A hollow rod slides in and out of an actuator, and this piece guides it at the front.
- The rod is hard chromed, 24.98 mm in diameter, and moves at up to 300 mm/s.
- The aluminium carrier has a 28 mm bore, 12 mm long. It ends on a step of 26 mm bore in front and is open at the rear, where a soft stop sits directly against it.
- The payload has its own guide. What remains is the leverage of the overhung rod's weight, about 35 N on this piece when the rod lies flat and fully out.
- Grease is applied once, at assembly. The hall is dry, with a seal ahead of this piece.
- The play on the rod should stay below 0.1 mm.
- 3,000 a year.

The load is small: 35 N on 25 x 12 mm is 0.12 MPa. Steady play over years of sliding on chrome matters more, so I choose phosphor bronze, which tolerates thin grease. A plastic bush would carry this too, but it moves more with temperature.

It is turned from cast tube, bore and outside in one chucking, because any runout between them would tilt the rod. The outside is 28.05 mm, a 0.05 mm press in the carrier. Pressing closes the bore from 25.06 to about 25.03 mm, which leaves 0.05 mm on the rod without reaming afterwards.

The length uses the full 12 mm. A 0.5 mm chamfer leads the outside into its seat, and one of the same size at the rear of the bore leads in the rod.

The part in FreeCAD (millimetres):

```python
"""Bush."""

import FreeCAD as App
import Part
from FreeCAD import Vector

LEAD_IN = 0.5
EDGE = 0.3
BUSH_SEAT, BUSH_PRESS, BUSH_BORE, BUSH_LENGTH = 28, 0.05, 25.06, 12  # the bore closes to 25.03 when it is pressed in


def half_section(outside, inside):
    """The face of a turned piece, from its outline and its bore, both in rising z."""
    points = [Vector(d / 2, 0, z) for d, z in outside + inside[::-1]]
    return Part.Face(Part.makePolygon(points + points[:1]))


def barrel(d, start, end, first, last):
    """A plain outside diameter with a chamfer at either end."""
    return [(d - 2 * first, start), (d, start + first), (d, end - last), (d - 2 * last, end)]


def bored(d, start, end, first, last):
    """A plain bore with a chamfer at either mouth."""
    return [(d + 2 * first, start), (d, start + first), (d, end - last), (d + 2 * last, end)]


BUSH_OUTSIDE = barrel(BUSH_SEAT + BUSH_PRESS, 0, BUSH_LENGTH, LEAD_IN, EDGE)
BUSH_INSIDE = bored(BUSH_BORE, 0, BUSH_LENGTH, EDGE, LEAD_IN)

bush = half_section(BUSH_OUTSIDE, BUSH_INSIDE).revolve(Vector(0, 0, 0), Vector(0, 0, 1), 360)

result = bush
Part.show(result)
```
